The turret turns on the base of a 360 kg robot and carries its shoulder. We need 400 a year.

Datum: J1's axis at the reducer's output face.
- Output: Ø470 rim; sixteen places on a 400 circle, with a Ø10 dowel straight ahead and M16 threads wherever a bolt fits.
- Shoulder axis: 370 ahead, 602 up. A motor plate closes each side at 292 from the middle, with a Ø400 spigot and twelve M16 on 440. The Ø395 reducers enter from outside, after the arm is in place.
- J1 motor: 171 from the axis, 45° to the right, flange 67 up; pilot Ø114.3, four M12 on 200.
- Centre gear: Ø276, on the axis, from 4 to 30 up; the motor's Ø78 pinion drives it.
- Balancer: bush Ø50 × 36, 130 above the shoulder axis.
- Cable tube: Ø110, on the axis.
- Cable mast: two M8, 44 apart, 108 behind the axis and 52 up.
- Cable tabs: two M6 each, 20 apart; one tab on the post's back, one on the back edge of each side.
- Stop dog: M16 pivot 450 ahead, seat 18 up, caught at 45° either way.

Loads: 12,250 N m from J1, 17,500 from each shoulder reducer, 25 kN on the balancer's bush. Cables rise through the inside.

The shape joins a floor, two cheeks and a post, all loaded in several directions. One ductile iron casting does this without welds, and at 400 a year sand moulds suit it. It is cast on its side round one core; the open back lets out the core, and later the cables.

Each cheek is 52 mm thick at its seat, with a Ø400 bore that passes the Ø395 reducer. The twelve cheek bolts share 17,500 N m at 220 mm radius: 6.6 kN each, which friction under tight M16 screws holds. The side and front walls are 16 mm.

The floor is 49 thick under its bolt heads. Its 400 circle has sixteen places: fourteen take bolts, one the dowel, where the post covers it, and the motor's pinion occupies the last. The balancer's post is cast in one piece with the floor, and two lugs below catch the stop dog. The milled seats get 3 mm of stock.

The part in build123d (millimetres):

```python
"""Turret, as it stands in the robot: x ahead, y to the left, z up from the robot's foot. The reducer's output face lies at z = 348."""

import math
from typing import NamedTuple
from build123d import *

J2_OUT, J2_HIGH = 370, 950
POST_RISE = 130  # balancer pin above J2
UP, DOWN, NEAR, FAR = Location(), Rot(180, 0, 0), Rot(90, 0, 0), Rot(-90, 0, 0)
AHEAD, BACK = Plane.YZ.location, Plane.YZ.location * Rot(0, 180, 0)
SHOULDER = Pos(J2_OUT, 0, J2_HIGH)
POST = SHOULDER * Pos(0, 0, POST_RISE)
DRAFT = 1.2
STOCK = 3
LEAD_IN = 0.8
PITCH = {3: 0.5, 4: 0.7, 5: 0.8, 6: 1, 8: 1.25, 10: 1.5, 12: 1.75, 16: 2, 20: 2.5}
CLEAR = {3: 3.4, 4: 4.5, 5: 5.5, 6: 6.6, 8: 9, 10: 11, 12: 13.5, 16: 17.5, 20: 24}
DOWEL_OUT = 12
BELOW, ABOVE = (Align.CENTER, Align.CENTER, Align.MAX), (Align.CENTER, Align.CENTER, Align.MIN)


class Holes(NamedTuple):
    """Like holes; z of each place points out of the metal. Kinds: drill, spot (flat floor), ream, tap (blind), tap through."""
    at: list
    d: float
    depth: float
    kind: str = "drill"
    pitch: float = 0


class Cut(NamedTuple):
    """Metal milled off a casting, from a floor at `at` up by depth. Kinds: face, bore, groove and spigot (rings), flat (outer x inner)."""
    kind: str
    at: Location
    outer: float
    inner: float
    depth: float = STOCK


class Gear(NamedTuple):
    module: float
    teeth: int
    start: float
    end: float
    bore: float
    key_wide: float
    key_top: float
    hub: float = 0
    back: tuple = ()  # corners from the bore out to the first face, if it is stepped
    front: tuple = ()  # and from the second face in to the bore


class Motor(NamedTuple):
    square: float
    length: float
    pilot: float
    shaft: float
    shaft_long: float
    key: float
    circle: float
    bolt: int
    socket: float


class Reducer(NamedTuple):
    """z = 0 is the flange's seat; the case runs from -spigot_long to case_long, the carrier's face lies at long, or on its nose at the spigot's end."""
    flange: float
    flange_long: float
    spigot: float
    spigot_long: float
    case: float
    case_long: float
    carrier: float
    long: float
    bore: float
    closed: bool = False
    nose: float = 0


def on(side, z):
    return side * Pos(0, 0, z)


def spin(angle):
    return Rot(0, 0, angle)


def ring(face, circle, count, start=0.0, step=None):
    return [face * spin(start + k * (step or 360 / count)) * Pos(circle / 2, 0, 0) for k in range(count)]


def spots(face, points):
    return [face * Pos(u, v, 0) for u, v in points]


def grid(face, us, vs):
    return spots(face, [(u, v) for u in us for v in vs])


def moved(places, frame=UP, z=0.0):
    return [frame * on(at, z) for at in places]


def each(frames, pattern, z=0.0):
    return [at for frame in frames for at in moved(pattern, frame, z)]


def mirrored(half):
    """A profile and its image beyond z = 0."""
    return half + [(p[0], -p[1], *p[2:]) for p in reversed(half) if p[1]]


MAIN_MOTOR = Motor(174, 285, 114.3, 35, 60, 10, 200, 12, 40)
J1_GEARING = Reducer(590, 30, 510, 15, 516, 122, 470, 138, 141)
TURRET_UNDER, TURRET_FLOOR = 340, 400
CHEEK_R, CHEEK_IN, CHEEK_OUT, CHEEK_BORE = 255, 240, 292, 400
TURRET_HALF, TURRET_WALL, TURRET_SILL = 280, 16, 765
TURRET_ROWS = [(380, -90, 470, 190), (510, -45, 505, 160), (640, 25, 538, 105), (770, 85, 574, 45), (900, 126, 612, 12)]  # height, back, front, corner
POST_HALF = 18
POST_SIDE = [(150, 390), (465, 390), (548, 700), (372, 700, 30), (300, 800, 60), (416, 1020, 80), (416, 1126, 44), (324, 1126, 44), (318, 1040, 40), (150, 760, 200)]
CENTRE_GEAR = Gear(3, 90, 0, 26, 140, 14, 73.8)
J1_PINION = Gear(3, 24, 26, 54, MAIN_MOTOR.shaft, MAIN_MOTOR.key, 20.8, 58)
J1_MOTOR_WAY = -45
J1_MOTOR_PAD = spin(J1_MOTOR_WAY) * Pos(CENTRE_GEAR.module * (CENTRE_GEAR.teeth + J1_PINION.teeth) / 2, 0, TURRET_FLOOR + 15)
J1_MOTOR_BOLTS = ring(J1_MOTOR_PAD, MAIN_MOTOR.circle, 4, 45)
J1_PAD_D, J1_PAD_FACED = MAIN_MOTOR.circle, 203  # the motor's seat reaches out to its bolts
J1_PLACES, J1_BOLT_SEAT = ring(UP, 400, 16), TURRET_FLOOR - STOCK
J1_DOWEL, J1_FLOOR_BOLTS, J1_PAD_BOLTS = J1_PLACES[:1], J1_PLACES[1:13], J1_PLACES[13::2]
CHEEK_BOLTS = ring(UP, 440, 12, 15)
MAST = Pos(-68, 0, TURRET_FLOOR)
MAST_SCREWS = grid(UP, (-40,), (-22, 22))
TURRET_TABS = [Pos(232, -7, 901) * Rot(0, 31, 0) * BACK * spin(180),
               Pos(49, -TURRET_HALF, 680) * Rot(0, 25, 0) * BACK * spin(180), Pos(49, TURRET_HALF, 680) * Rot(0, 25, 0) * BACK]
TAB_SCREWS = grid(UP, (0,), (-10, 10))
TUBE_D = 110
J1_PORTS = spots(on(UP, TURRET_FLOOR), [(0, 110), (-60, -95)])  # grease in and out
CHEEK_LUGS = ring(SHOULDER * on(NEAR, 14 - CHEEK_IN), 458, 3, -32, 32)
CHEEK_BOSSES = grid(SHOULDER * on(AHEAD, CHEEK_R + 14), (-272,), (-20, 36))
DOG_SEAT = Pos(450, 0, 366) * DOWN
DOG_SWING = 45
DOG_HALF = 16
DOG_THICK = 24.4
TURRET_CUTS = [
    *(cut for side in (NEAR, FAR) for cut in (Cut("face", SHOULDER * on(side, CHEEK_OUT), 520, 390), Cut("bore", SHOULDER * on(side, CHEEK_IN - 1), CHEEK_BORE, 394, CHEEK_OUT - CHEEK_IN + 1))),
    Cut("face", on(DOWN, -TURRET_UNDER), 524, 458), Cut("face", on(DOWN, -TURRET_UNDER - 8), 446, 280), Cut("bore", on(DOWN, -TURRET_UNDER - 8), J1_GEARING.carrier, 464, 8),
    Cut("bore", on(DOWN, -TURRET_FLOOR - 1), TUBE_D, 104, 19), Cut("bore", J1_MOTOR_PAD * on(DOWN, -4), MAIN_MOTOR.pilot, 108, 71),
    Cut("bore", POST * on(NEAR, -POST_HALF - 1), 50, 44, 2 * POST_HALF + 1), Cut("face", DOG_SEAT, 48, 0)]
TURRET_CLAMPING = [Holes(moved(spots(UP, [(-120, -246), (-120, 246), (340, -190), (340, 190)]), z=TURRET_FLOOR), 9, 31),  # drains and clamping holes
                   Holes(spots(on(NEAR, POST_HALF), [(250, 860), (300, 830), (350, 1000), (310, 940)]), 9, 2 * POST_HALF)]
J1_BOLT_ROWS = [(J1_FLOOR_BOLTS, TURRET_FLOOR + STOCK), (J1_PAD_BOLTS, J1_MOTOR_PAD.position.Z + STOCK)]  # places, and a height at or just above the metal as cast
J1_SPOT_FACES = [Holes(moved(places, z=top), 26, top - J1_BOLT_SEAT, "spot") for places, top in J1_BOLT_ROWS]
TURRET_HOLES = [
    Holes([at for side in (NEAR, FAR) for at in moved(CHEEK_BOLTS, SHOULDER * side, CHEEK_OUT)], 16, 33, "tap"), Holes(J1_PORTS, 10, 18, "tap through"),
    *(Holes([at * DOWN for at in moved(places, z=TURRET_UNDER + 8)], CLEAR[16], top - TURRET_UNDER - 8) for places, top in J1_BOLT_ROWS),
    Holes(moved(J1_DOWEL, DOWN, -TURRET_UNDER - 8), 10, DOWEL_OUT + 2, "ream"), Holes(J1_MOTOR_BOLTS, 12, 21, "tap"),
    Holes(moved(MAST_SCREWS, MAST) + CHEEK_BOSSES, 8, 11, "tap"), Holes(each(TURRET_TABS, TAB_SCREWS), 6, 12, "tap"), Holes([DOG_SEAT], 16, 26, "tap")]


def outline(points, plane=Plane.XY):
    """A closed sketch; a third number rounds that corner."""
    with BuildSketch(plane) as sketch:
        with BuildLine():
            Polyline(*[p[:2] for p in points], close=True)
        make_face()
        for u, v, radius in (p for p in points if len(p) > 2):
            fillet(sketch.vertices().sort_by_distance((u, v, 0))[0], radius)
    return sketch.sketch


def revolved(profile, at=UP, mode=Mode.ADD):
    plane = Plane(at)
    revolve(outline(profile, Plane(plane.origin, plane.x_dir, -plane.y_dir)), Axis(plane.origin, plane.z_dir), mode=mode)


def rod(d, start, end, at=UP, mode=Mode.ADD):
    with Locations(on(at, start)):
        Cylinder(d / 2, end - start, align=ABOVE, mode=mode)


def boss(d, start, end, at=UP, mode=Mode.ADD, draft=2):
    """A drafted round that is d across at its end."""
    with Locations(on(at, start)):
        Cone(d / 2 + (end - start) * math.tan(math.radians(draft)), d / 2, end - start, align=ABOVE, mode=mode)


def prism(points, start, end, at=UP, mode=Mode.ADD):
    plane = Plane(on(at, start))
    extrude(outline(points, plane), abs(end - start), dir=plane.z_dir * math.copysign(1, end - start), mode=mode)


def oblong(long, wide, radius=0):
    return [(u * long / 2, v * wide / 2, *([radius] if radius else [])) for u, v in ((-1, -1), (1, -1), (1, 1), (-1, 1))]


def pad(long, wide, radius, high, slope, at):
    """A cast pad with sloping sides; its top lies at `at`."""
    loft([outline(oblong(long + 2 * grow, wide + 2 * grow, radius + grow), Plane(on(at, z))) for z, grow in ((-high, slope), (0, 0))])


def blend(builder, radius):
    """Rounds the corner in which the last feature meets the rest."""
    fillet(builder.edges(Select.NEW), radius)


def parted(low, high, half, low_corner, high_corner):
    """A rounded section that is drafted both ways from a parting at v = 0."""
    lean = half * math.tan(math.radians(DRAFT))
    return [(low, 0), (low + lean, -half, low_corner), (high - lean, -half, high_corner), (high, 0), (high - lean, half, high_corner), (low + lean, half, low_corner)]


def milled(cuts):
    for kind, at, outer, inner, depth in cuts:
        r, s = outer / 2, inner / 2
        if kind == "flat":
            prism(oblong(outer, inner), 0, depth + 1, at, Mode.SUBTRACT)
        elif kind == "bore":
            revolved([(0, 0), (r, 0), (r, depth - LEAD_IN), (r + LEAD_IN, depth), (0, depth)], at, Mode.SUBTRACT)
        elif kind == "groove":
            rod(outer, 0, depth, at, Mode.SUBTRACT)
        elif kind == "spigot":
            revolved([(s, 0), (r, 0), (r, depth), (s - LEAD_IN, depth), (s, depth - LEAD_IN)], at, Mode.SUBTRACT)
        else:
            revolved([(s, 0), (r, 0), (r, depth + 1), (s, depth + 1)], at, Mode.SUBTRACT)


def drilled(table):
    for at, d, depth, kind, pitch in table:
        with Locations(*at):
            Cylinder(d / 2, depth, align=BELOW, mode=Mode.SUBTRACT)
            if kind == "tap":
                Cylinder((d - PITCH[d]) / 2, depth + 2.5 * PITCH[d], align=BELOW, mode=Mode.SUBTRACT)


def casting(skin, room, cuts, holes):
    with BuildPart() as part:
        add(skin)
        if room:
            add(room, mode=Mode.SUBTRACT)
        milled(cuts)
        drilled(holes)
    return part.part


def turret_skin():
    with BuildPart() as skin:
        loft([outline(parted(back, front, TURRET_HALF, 8, corner), Plane.XY.offset(z)) for z, back, front, corner in TURRET_ROWS])
        prism(parted(-290, 484, TURRET_HALF + 8, 270, 196), TURRET_FLOOR - 30, TURRET_FLOOR + 4)
        blend(skin, 3)
        boss(516, -TURRET_FLOOR + 20, STOCK - TURRET_UNDER, DOWN)
        boss(42, -6, STOCK, DOG_SEAT)
        for s in (1, -1):
            prism([(-50, s * DOG_HALF), (-120, s * DOG_HALF), (-120, s * 52, 8), (-50, s * 42, 8)], -6, DOG_THICK, DOG_SEAT * spin(-s * DOG_SWING))
        revolved(mirrored([(CHEEK_R + 6, 0), (CHEEK_R, CHEEK_OUT + STOCK, 8), (0, CHEEK_OUT + STOCK)]), SHOULDER * FAR)
        for at in CHEEK_BOSSES:
            boss(22, -20, 0, at, draft=8)
        for at in TURRET_TABS[1:]:
            prism(oblong(20, 48, 3), -30, 0, at)
        for side, v in ((NEAR, 1), (FAR, -1)):
            pad(190, 60, 14, 22, 14, on(side, TURRET_HALF + 12) * Pos(185, v * 590, 0) * spin(v * -55))
            blend(skin, 8)
    return skin.part


def turret_room():
    inner = TURRET_HALF - TURRET_WALL
    with BuildPart() as room:
        loft([outline(parted(-350, front - TURRET_WALL, inner, 8, max(corner - TURRET_WALL, 8)), Plane.XY.offset(z)) for z, _, front, corner in TURRET_ROWS])
        split(bisect_by=Plane.XY.offset(TURRET_FLOOR))
        for side in (NEAR, FAR):
            revolved([(0, CHEEK_IN), (CHEEK_R + 12, CHEEK_IN), (CHEEK_R + 60, inner + 4), (0, inner + 4)], SHOULDER * side, Mode.SUBTRACT)
        prism([(-CHEEK_IN, TURRET_SILL, 24), (CHEEK_IN, TURRET_SILL, 24), (CHEEK_IN, 1260), (-CHEEK_IN, 1260)], -340, 690, AHEAD)
        revolved(mirrored([(197, CHEEK_OUT + STOCK), (194, 350), (0, 350)]), SHOULDER * FAR)
        prism(POST_SIDE, -POST_HALF, POST_HALF, NEAR, Mode.SUBTRACT)
        for at in TURRET_TABS:
            prism(oblong(20, 48, 3), -30, 0, at, Mode.SUBTRACT)
        for at in CHEEK_LUGS:
            prism(oblong(42, 64, 6), -20, 0, at, Mode.SUBTRACT)
        for d, top, at in ((J1_PAD_D, STOCK, J1_MOTOR_PAD), *((34, -1, at) for at in J1_MOTOR_BOLTS)):
            rod(d, -20, top, at, Mode.SUBTRACT)
        rod(TUBE_D - 2 * STOCK, 370, 410)
        rod(44, -30, 30, POST * NEAR)
        revolved([(0, 290), (265, 290), (265, TURRET_UNDER - STOCK), (232, TURRET_UNDER - STOCK), (232, TURRET_UNDER + 5), (143, TURRET_UNDER + 5), (143, TURRET_FLOOR - 18), (0, TURRET_FLOOR - 18)])
        rod(108, -78, 10, J1_MOTOR_PAD)
    return room.part


with BuildPart() as turret:
    add(casting(turret_skin(), turret_room(), TURRET_CUTS, TURRET_CLAMPING + TURRET_HOLES + J1_SPOT_FACES))
    rod(J1_PAD_FACED, 0, STOCK + 1, J1_MOTOR_PAD, Mode.SUBTRACT)

result = turret.part
```
